A rocker in the switch drive turns the main crank through a roller, and a link pushes the rocker at the same point. One pin joins all three. It is fixed in the rocker; roller and link turn on it.

Sizes along the pin, from the rocker's rear face:
- rocker: 9.53 mm thick, reamed 10 mm bore, with a fixed plate 3.5 mm in front of it
- roller: lined bush, 10 mm bore, 6 mm long, centred 3.7 mm behind
- link: the same size of bush, centred 10.5 mm behind; the link's rear face is at 16.9 mm and must not slide off

The trigger's 80 N m reaches the link through a slanting beam. At the start of earthing the link moves only 23 mm per radian of the trigger, so it pulls with up to 80 N m / 0.023 m = 3.5 kN.

Yearly quantity 1,500. The pin has to last 1,000 operations indoors, between -25 and 40 °C.

Roller and link hang on one side of the rocker, so the pin is a short cantilever and needs a firm root. Its first 9.53 mm are 10.03 mm in diameter and press into the reamed bore. A head 15 mm across and 2.5 mm thick stops it at the right depth and leaves 1 mm to the fixed plate.

The rest is 9.94 mm in diameter, a running fit in the two bushes. A clip in an 8 mm groove, 17.2 mm behind the rocker, keeps the link on with 0.3 mm of play.

If the roller gave no support, the link would bend the pin at the rocker's face with 3.5 kN x 10.5 mm = 37 N m, or about 380 MPa.

The pin is turned from quenched and tempered C45, which yields at about 490 MPa, so it carries that and can be hardened. Normalised C45 yields at about 340 MPa and would not do. The journals are hardened and ground, because both bushes rub on them under load, and the pin is zinc plated and then baked.

The part in FreeCAD (millimetres):

```python
"""Roller pin; z runs rearward from the front of the head, and the rocker's rear face lies at z = 12.03."""

import FreeCAD as App
import Part
from FreeCAD import Vector

HEAVY = 6.35
LEVER_T = 9.53
PLAY = 0.06
PIN_D = 10
LINK_GAP = 0.5
CLIP = {8: (6, 12, 0.7), 10: (8, 16, 1), 12: (9, 18.5, 1.1)}  # DIN 6799, by shaft: groove, outside, thickness


def pin_steps(d, *shank):
    return [(d + 5, 2.5), *shank, (CLIP[d][0], CLIP[d][2] + 0.1), (d - PLAY, 2)]


def length_of(steps):
    return sum(step[1] for step in steps)


LINK_GRIP = LEVER_T + HEAVY + LINK_GAP + 0.3
ROLLER_GRIP = LINK_GRIP + LINK_GAP + LEVER_T
ROLLER_PIN = pin_steps(PIN_D, (PIN_D + 0.03, LEVER_T, 0), (PIN_D - PLAY, ROLLER_GRIP - LEVER_T))


def grooves_of(steps):
    return [k for k in range(1, len(steps) - 1) if steps[k][0] < min(steps[k - 1][0], steps[k + 1][0])]


def contour(steps):
    """Corners (radius, z) of a turned piece; ends and shoulders are chamfered, flanks of grooves are not."""
    points, z, grooves = [], 0, grooves_of(steps)
    for k, (d, length, *given) in enumerate(steps):
        edge = given[0] if given else 0.5
        low, high = (edge * (j not in grooves and (not 0 <= j < len(steps) or steps[j][0] < d)) for j in (k - 1, k + 1))
        points += dict.fromkeys([(d / 2 - low, z), (d / 2, z + low), (d / 2, z + length - high), (d / 2 - high, z + length)])
        z += length
    return points


def turned(steps):
    corners = [(0, 0), *contour(steps), (0, length_of(steps)), (0, 0)]
    profile = Part.Face(Part.makePolygon([Vector(r, 0, z) for r, z in corners]))
    return profile.revolve(Vector(0, 0, 0), Vector(0, 0, 1), 360)


result = turned(ROLLER_PIN)
Part.show(result)
```
